On a floor coating robot, a removable sheet-metal deck covers the front of the chassis. Design the upright that holds one side of it; 120 are needed a year. It stands on the steel floor plate of a welded frame, and the plate's top is the datum. The deck's side skin stands on that plate and carries its own weight, so the upright only keeps the skin from shaking or being pulled off. The skin's inner face is vertical and has two holes for M4 screws, one above the other at heights of 79 and 94 mm. The screws go in from outside, with no access behind. The deck's top sheet passes at 174.5 mm and must not be held up. A cable leaves 50 mm of room inward from the skin. The area is dusty and sees resin drips.

With so little load, the screw threads decide the section. There is no access for nuts, so the wall itself must hold M4 threads. A 4 mm wall gives 5.7 turns at 0.7 mm pitch.

I take 30 × 30 × 4 mm square tube in S235, which welds directly to the plate, on three sides only: a bead on the skin's side would hold the skin off. Its flat side lies against the skin, and its 30 mm depth stays within the 50 mm of room. It is sawn to 174 mm, which leaves 0.5 mm under the top sheet, so the deck sits on its own skin.

The two threaded holes at 79 and 94 mm go through the outer wall only. They are drilled in a jig, so that any deck fits any frame. The top stays open, and the post is powder coated with the welded frame, with both threads plugged.

The part in OpenSCAD (millimetres):

```openscad
/* Deck post. Heights count from the ground: the floor plate's top, the brief's datum, is at FLOOR_Z = 364. The skin is on the +y side. */

$fn = 96;

FRAME_Z = 320;
DECK_Z = 540;
DECK_SCREW_Z = [443, 458];
RAIL = 40;
POST = 30;
TUBE_WALL = 4;
TUBE_R = 5;
PLATE_Z = FRAME_Z + RAIL;
FLOOR_Z = PLATE_Z + 4;

module rounded_square(size, radius) {
    offset(r = radius)
        square(size - 2 * radius, center = true);
}

module tube(size, start, end, wall = TUBE_WALL, radius = TUBE_R) {
    translate([0, 0, start])
        linear_extrude(end - start)
            difference() {
                rounded_square(size, radius);
                rounded_square(size - 2 * wall, max(radius - wall, 0));
            }
}

difference() {
    tube(POST, FLOOR_Z, DECK_Z - 2);

    for (z = DECK_SCREW_Z)
        translate([0, 0, z])
            rotate([-90, 0, 0])
                cylinder(d = 4, h = POST);
}
```
